Front door for a valve cabinet on a slewing mast. It keeps splashes and hands off the valves and shows two pressures.

Seen from the front, from the centre of the opening, x to the right and y down:

- Cabinet rim: 320 × 450, with 1 mm of gap to the door.
- Hinge: a 5 mm piano hinge, 400 long, down the left side. Its axis lies in the middle of the gap, and its 9 mm leaf lies inside the door's edge.
- Two gauges, 40 across with G1/8 studs, at (-70, 101) and (40, 101).
- A cam lock with a 19 mm body at (106, 8).

It carries nothing else. It is opened at each change of batch, to set a pressure. 60 a year.

A flat sheet this size would flap, so the door is a shallow tray: 1.5 mm DC01 with all four edges folded back. At 320 × 450 it lines up with the cabinet's rim.

The folds are 17.5 deep. After the bend, that leaves enough flat wall for the hinge's 9 mm leaf. On the hinge side the wall is cut back to 15.2, so it ends 2.8 from the hinge's axis and clears the 5 mm knuckles by 0.3.

The gauges' studs pass through 10 mm holes, and the lock through 19.4. All are cut in the flat, together with the outline.

At 60 a year, laser and press brake need no special tools. The inside bend radius equals the sheet's thickness, which DC01 folds without cracking. Corners meet with a 0.5 mm gap, and with a 3 × 3 mm notch where the bends end, both to be closed by TIG welding before painting.

The folds alone would keep hands out but not splashes: the gap to the rim is 1 mm, and for 25 mm past each end of the hinge it widens to 5.6, since the cabinet's wall is cut back there like the door's. So a rubber strip, 15 × 1.5, is glued inside the folds after painting, at the top, the bottom, the lock's side and past the hinge's ends. It stands 5 mm past the edge of the 17.5 folds, and laps the inside of the cabinet's rim by 4, or by 1.7 past the hinge's ends.

The part in OpenSCAD (millimetres):

```openscad
// Door. Its front face lies on z = 0 and its folds rise toward the cabinet, with x to the right and y down; GAUGES and LOCK_AT are given with y up.

$fn = 96;
eps = 0.01;

SLIP = 0.4;  // the lock's hole over its body
// thickness, inside bend radius, and gap between the folds
SHEET = 1.5;
BEND_R = 1.5;
CORNER_GAP = 0.5;
CABINET = [320, 450, 207];
DOOR_DEEP = 17.5;  // the rubber strip glued inside the folds stands 5 past them; it is not drawn
DOOR_GAP = 1;
HINGE_D = 5;
GAUGES = [[-70, -101], [40, -101]];
LOCK_AT = [106, -8];
LOCK_D = 19;

DOOR_Z = CABINET[2] + DOOR_GAP + DOOR_DEEP;
HINGE_Z = CABINET[2] + DOOR_GAP / 2;
HINGE_ROOM = HINGE_D / 2 + 0.3;

w = CABINET[0];
h = CABINET[1];
deep = DOOR_DEEP;
left = DOOR_Z - HINGE_Z - HINGE_ROOM;  // the depth of the wall at -x
// holes are x, y and diameter
floor_holes = [
    for (g = GAUGES) [g[0], -g[1], 10],
    [LOCK_AT[0], -LOCK_AT[1], LOCK_D + SLIP]
];

out = BEND_R + SHEET;

// rectangle standing on y = 0, with its two lower corners rounded
module round_bottom(wide, tall, r) {
    hull() {
        for (side = [-1, 1])
            translate([side * (wide / 2 - r), r])
                circle(r);
        translate([-wide / 2, r])
            square([wide, tall - r]);
    }
}

// sheet folded up at both sides, running along y
module channel(wide, long) {
    rotate([90, 0, 0])
        linear_extrude(height = long - 2 * out, center = true)
            difference() {
                round_bottom(wide, deep, out);
                translate([0, SHEET])
                    round_bottom(wide - 2 * SHEET, deep, BEND_R);
            }
}

// box centred in x and y, standing on z = 0
module upright_box(size) {
    translate([-size[0] / 2, -size[1] / 2, 0])
        cube(size);
}

difference() {
    union() {
        channel(w, h);
        rotate([0, 0, 90])
            channel(h, w);

        // the folds reach into the corners above the bends
        for (side = [-1, 1]) {
            translate([side * (w - SHEET) / 2, 0, out + 1])
                upright_box([SHEET, h, deep - out - 1]);
            translate([0, side * (h - SHEET) / 2, out + 1])
                upright_box([w - 2 * SHEET - 2 * CORNER_GAP, SHEET, deep - out - 1]);
        }
    }

    // lower wall at the hinge side
    translate([-w / 2, 0, left])
        upright_box([2 * SHEET + CORNER_GAP, 2 * h, deep]);

    for (hole = floor_holes)
        translate([hole[0], hole[1], -eps])
            cylinder(d = hole[2], h = SHEET + 2 * eps);
}
```
